Where a servo's lead leaves its aluminium case, this piece must close the opening against dust, guard the wires from the edge and take a tug of about 20 N on the lead, which is three 1.2 mm wires side by side. The end wall is 1 mm thick with a notch 2.6 mm wide and 5.4 mm high, open at the top until a flat block closes it; behind the wall is a pocket 4.3 mm wide that reaches 0.8 mm below the notch and has R0.8 corners against the wall. Outside there is 10 mm to the next obstacle, and 3,000 servos a year each use one.

The piece has to seal, bend and hold, so I mould it in TPE, parted in its mid-plane with a slide for the lead's way.

The neck is 2.9 × 5.7 mm, 0.3 mm over the notch both ways. Closing the case squeezes it onto the wall and the lead.

Behind the wall a collar 4.3 mm wide and 1.1 mm thick takes the pull. It overlaps the notch by 0.85 mm at each side and 0.8 mm below, about 12 mm² in all, so 20 N presses with under 2 MPa. Its rounded edges match the pocket.

Outside, a 7 × 4.4 mm flange covers the notch and the joint above it. From there a nose tapers to 4.9 × 2.4 mm, 5.5 mm from the wall, so the lead bends gradually. The way through is a 3.6 × 1.2 mm slot that fits the three wires, which are cemented in.

The model, in CadQuery:

```python
"""Grommet. X along the lead, with 0 at the case's end face."""

import cadquery as cq

LOWER_SEAM_Z = -17
GROMMET_Z, GROMMET_L, GROMMET_R = -19.7, 5.5, 0.4
FLANGE, FLANGE_T = (4.4, 7), 1.5
GROMMET_BASE, GROMMET_TIP = (3.4, 5.9), (2.4, 4.9)
NOTCH_W, NOTCH_WALL, NOTCH_H = 2.6, 1, 2 * (LOWER_SEAM_Z - GROMMET_Z)
SQUEEZE = 0.3  # by which the notch closes the grommet's neck onto the lead
COLLAR_W, COLLAR_T, COLLAR_DROP, COLLAR_R = 4.3, 1.1, 0.8, 0.8  # the flange inside the case
WIRE_D = 1.2


def rounded_rect(width, height):
    return cq.Sketch().rect(width, height).vertices().fillet(GROMMET_R)


def lead_way(x, length):
    return cq.Workplane("YZ").workplane(offset=x).slot2D(3 * WIRE_D, WIRE_D, 90).extrude(length)


flange = (
    cq.Workplane("YZ")
    .placeSketch(rounded_rect(*FLANGE))
    .extrude(-FLANGE_T)
    .faces("<X")
    .edges()
    .fillet(GROMMET_R - 0.1)
)
sleeve = (
    cq.Workplane("YZ")
    .placeSketch(
        rounded_rect(*GROMMET_BASE).moved(cq.Location((0, 0, -FLANGE_T))),
        rounded_rect(*GROMMET_TIP).moved(cq.Location((0, 0, -GROMMET_L))),
    )
    .loft(ruled=True)
)
# The notch squeezes the neck, and the collar behind the wall takes a pull on the lead, which is cemented in
neck = cq.Workplane("XY").box(
    NOTCH_WALL, NOTCH_W + SQUEEZE, NOTCH_H + SQUEEZE, centered=(False, True, True)
)
collar = (
    cq.Workplane("XY", origin=(NOTCH_WALL, 0, -NOTCH_H / 2 - COLLAR_DROP))
    .box(COLLAR_T, COLLAR_W, NOTCH_H + COLLAR_DROP, centered=(False, True, False))
    .edges("|Z and <X")
    .fillet(COLLAR_R)
)

result = (
    flange.union(sleeve)
    .union(neck)
    .union(collar)
    .cut(lead_way(NOTCH_WALL + COLLAR_T, -GROMMET_L - NOTCH_WALL - COLLAR_T))
)
```
